The plate holds 34 columns of small liquid valves, in five rows, in front of a welded rack.

- Datum: the left upright's centre line and the middle row. Columns start at 45 mm and follow every 30 mm; rows lie at 0, ±96 and ±192 mm.
- Each valve has a round 8 mm spigot that passes through, with a nut behind 15 mm across its corners.
- The right upright's centre is at 1,108 mm. Other plates meet this one at both centre lines.
- M5 screws: at 10 and 1,098 mm, at heights of -250, 48 and 222 mm; and into ribs at 239, 539 and 839 mm, at heights of -178, -14 and 178 mm.
- A 4 mm feed tube passes back 68 mm above each valve. The outlet tubes come forward 25 to 75 mm below the lowest row.
- A travelling actuator pushes any valve with 63 N; the plate may give 1 mm. It must be possible to line the valves up with it.
- Six a year.

Tubes have to pass between all the rows, so the plate becomes a ladder: five rungs 40 mm high, with windows 56 mm high between them. I cut it by laser from 6 mm 304 stainless steel, which puts all 170 valve holes in place in one go.

The windows are mostly five columns wide, and 8 mm mullions between them tie the rungs together. Every second mullion lies over a rib. That leaves a rung about 300 mm of free span, and 63 N bends it by about 0.3 mm. Above the top row and below the lowest one the openings run out through the plate's edge, which leaves the tubes free there.

Valve holes are 8.4 mm for the 8 mm spigots. The screw holes are 6.6 mm for M5, so the whole plate can shift by 0.8 mm while it is lined up with the actuator.

The part in CadQuery (millimetres):

```python
"""Right valve plate. x counts from the machine's left end, so the left upright's centre line is at x = 2522;
the middle row is at y = 0, and the front face at z = 0."""

import math
import cadquery as cq

VALVE_PITCH, ROW_PITCH = 30, 96
ROWS = [ROW_PITCH * k for k in (2, 1, 0, -1, -2)]
LEFT_COLUMNS = [x + VALVE_PITCH * k for x, count in ((1113, 2), (1188, 44)) for k in range(count)]
RIGHT_COLUMNS = [2567 + VALVE_PITCH * k for k in range(34)]
COLUMNS = LEFT_COLUMNS + RIGHT_COLUMNS
UPRIGHT_X = (1080, 2522, 3630)
PLATE_T, PLATE_LOW, PLATE_HIGH, RUNG, WINDOW_R = 6, -275, 240, 20, 6
PLATE_SCREWS, PLATE_SCREW_X = (-250, 48, 222), 10
RIB_X, RIB_SCREWS = [COLUMNS[k] - 16 for k in (6, 16, 26, 36, 53, 63, 73)], [row - math.copysign(14, row) for row in ROWS[::2]]
VALVE_HOLE = 8.4
CLEAR = {3: 3.4, 4: 4.5, 5: 5.5, 6: 6.6, 8: 9}


def windows(corners, width, height):
    """Rounded cutters through the plate, each with its low left corner at one of the points."""
    return (
        cq.Workplane("XY")
        .pushPoints(corners)
        .rect(width, height, centered=False)
        .extrude(-PLATE_T)
        .edges("|Z")
        .fillet(WINDOW_R)
    )


def valve_plate(x0, x1, columns, groups):
    """A ladder plate: a rung for each row of valves, and between the rungs a window for each group's lines."""
    x0, x1, first = x0 + 1, x1 - 1, 0
    ladder = (
        cq.Workplane("XY")
        .moveTo(x0, PLATE_LOW)
        .rect(x1 - x0, PLATE_HIGH - PLATE_LOW, centered=False)
        .extrude(-PLATE_T)
    )
    for count in groups:
        left, right = columns[first] - 11, columns[first + count - 1] + 11
        ladder = ladder.cut(windows([(left, row + RUNG) for row in ROWS], right - left, ROW_PITCH - 2 * RUNG))
        first += count
    ladder = ladder.cut(
        windows([(columns[0] - 11, ROWS[-1] - RUNG - ROW_PITCH)], columns[-1] - columns[0] + 22, ROW_PITCH)
    )
    screws = [(x, y) for x in (x0 - 1 + PLATE_SCREW_X, x1 + 1 - PLATE_SCREW_X) for y in PLATE_SCREWS]
    screws += [(x, y) for x in RIB_X if x0 < x < x1 for y in RIB_SCREWS]
    return (
        ladder
        .pushPoints([(x, row) for x in columns for row in ROWS])
        .hole(VALVE_HOLE)
        .pushPoints(screws)
        .hole(CLEAR[6])  # for M5, with room to line the plate up with the actuator
    )


result = valve_plate(*UPRIGHT_X[1:], RIGHT_COLUMNS, [2] + [5] * 6 + [2])
```
